- Ends the travel of a router's vertical slide without metal hitting metal.
- Between the fixed plate and the moving plate is a gap of 28 mm. Both plates are 16 mm aluminium.
- One stop stands on the fixed plate and carries a rubber buffer at each end, up and down. Buffers: 25 diameter, 15 long, M6 stud 10 long.
- Two more stand on the moving plate, one above and one below, and run onto those buffers.
- Across the travel there is 36 mm of room, between a window's edge and the rail blocks.
- Worst case: the motor drives on into the buffer with 2,000 N. Beginners will do this often.
- Chips and mist.
- 450 a year, three per machine.

One shape can do all three jobs, so I make a plain block, 20 high, 30 wide and 24 long. The buffers' thread is 14 mm above its foot, in the middle of the 28 mm gap, so a 25 mm buffer at rest clears both plates by 1.5. Squeezed by 3 mm it swells to 28 and touches them, and 2,000 N squeezes it further, so it rubs there and has to be looked at for wear. At 20 high the block stays 8 mm off the opposite plate, though its screws' heads stand 6 above it and leave 2 mm. A block on that plate still covers most of the buffer's face.

The M6 thread runs right through the 24 mm length. Two 10 mm studs meet in it with 4 to spare.

Two M6 screws hold the block, 9.5 to each side of that thread. When the motor pushes 2,000 N at 14 mm height, the block tips about its edge, 12 from the screws: 2,000 x 14 / 12 = 2.3 kN, shared by two, well within an M6.

It is milled from 6061 plate in two set-ups and left bare, as 6061 stands the mist.

CAD program (build123d, mm):

```python
"""Z stop."""

from typing import NamedTuple
from build123d import *

CUT = Mode.SUBTRACT
BASED = (Align.CENTER, Align.CENTER, Align.MIN)
BOTH = (-1, 1)
CAP = "ISO4762"
SUNK = "ISO10642"
PITCH = {3: 0.5, 4: 0.7, 5: 0.8, 6: 1, 8: 1.25, 10: 1.5, 20: 2.5}
CLEARANCE = {3: 3.4, 4: 4.5, 5: 5.5, 6: 6.6, 8: 9, 10: 11}
COUNTERBORE = {4: 7.5, 5: 9.5, 6: 11, 8: 14}
TURNED_TO = {"+x": (0, 90, 0), "-x": (0, -90, 0), "+y": (-90, 0, 0), "-y": (90, 0, 0), "+z": (0, 0, 0), "-z": (180, 0, 0)}


def facing(axis, points):
    """A place at each point, with its z along that axis."""
    return [Location(p, TURNED_TO[axis]) for p in points]


def within(datums, places):
    return [datum * place for datum in datums for place in places]


class Bolts(NamedTuple):
    """A set of like screws: each place is under a head, and grip is the length that passes free."""
    kind: str
    d: int
    length: float
    grip: float
    places: list

    def seen_from(self, datum):
        return self._replace(places=within([datum.inverse()], self.places))

    def laid_on(self, *datums):
        return self._replace(places=within(datums, self.places))

    def behind(self, t):
        """The places of their nuts, on the back of a wall of that thickness."""
        return [place * Pos(0, 0, -self.grip - t) * Rot(180, 0, 0) for place in self.places]


def bolts(kind, d, length, grip, axis, points):
    return Bolts(kind, d, length, grip, facing(axis, points))


class Guide(NamedTuple):
    rail_w: float
    rail_h: float
    width: float
    length: float
    height: float
    gap: float
    across: float
    along: float
    rail_thread: int
    block_thread: int
    seat: float
    depth: float
    hole: float


HG15 = Guide(15, 15, 34, 62, 28, 4.3, 26, 26, 4, 4, 9.7, 5, 4.5)
BUFFER_STUD = 10
Z_STOP = (20, 30, 24)
Z_STOP_BOLTS = bolts(CAP, 6, 35, Z_STOP[0], "+x", [(Z_STOP[0], s * 9.5, 0) for s in BOTH])
Z_BUFFERS = [Location((HG15.height / 2, 0, s * Z_STOP[2] / 2), TURNED_TO[axis]) for s, axis in ((1, "+z"), (-1, "-z"))]


def block(x, y, z, mode=Mode.ADD):
    """A box between two values on each axis."""
    with Locations((sum(x) / 2, sum(y) / 2, sum(z) / 2)):
        Box(abs(x[1] - x[0]), abs(y[1] - y[0]), abs(z[1] - z[0]), mode=mode)


def rounds(places, d, start, end, mode=Mode.ADD):
    """A cylinder at each place, between two values of its z."""
    with Locations(*[place * Pos(0, 0, min(start, end)) for place in places]):
        Cylinder(d / 2, abs(end - start), align=BASED, mode=mode)


def holes(places, d, start, end):
    rounds(places, d, start, end, CUT)


def lead_in(places, d, z, size=0.5):
    """The chamfer at the mouth of a bore that opens toward +z."""
    with Locations(*[place * Pos(0, 0, z - size) for place in places]):
        Cone(d / 2, d / 2 + size, size, align=BASED, mode=CUT)


def clear(screws, sunk=0):
    """Clearance holes, counterbored where the heads lie that far under the face."""
    holes(screws.places, CLEARANCE[screws.d], -screws.grip, 0)
    if sunk:
        holes(screws.places, COUNTERBORE[screws.d], 0, sunk)
    if screws.kind == SUNK:
        lead_in(screws.places, CLEARANCE[screws.d], 0, (2.24 * screws.d + 0.2 - CLEARANCE[screws.d]) / 2)


def thread_end(screws):
    return screws.length + 2 * PITCH[screws.d]


def tap(screws, through=0):
    """Tapped holes: through a wall of that thickness, or blind, with the tap drill's room under the thread."""
    if not through:
        holes(screws.places, screws.d - PITCH[screws.d], -thread_end(screws) - 2 * PITCH[screws.d], -screws.grip)
    holes(screws.places, screws.d, -screws.grip - through if through else -thread_end(screws), -screws.grip)


def studs(places, d=6):
    """The studs of rubber buffers, as a set of screws."""
    return Bolts("", d, BUFFER_STUD, 0, places)


def span(size, middle=0):
    return (middle - size / 2, middle + size / 2)


height, width, length = Z_STOP
with BuildPart() as stop:
    block((0, height), span(width), span(length))
    clear(Z_STOP_BOLTS)
    tap(studs(Z_BUFFERS[:1]), length)

result = stop.part
```
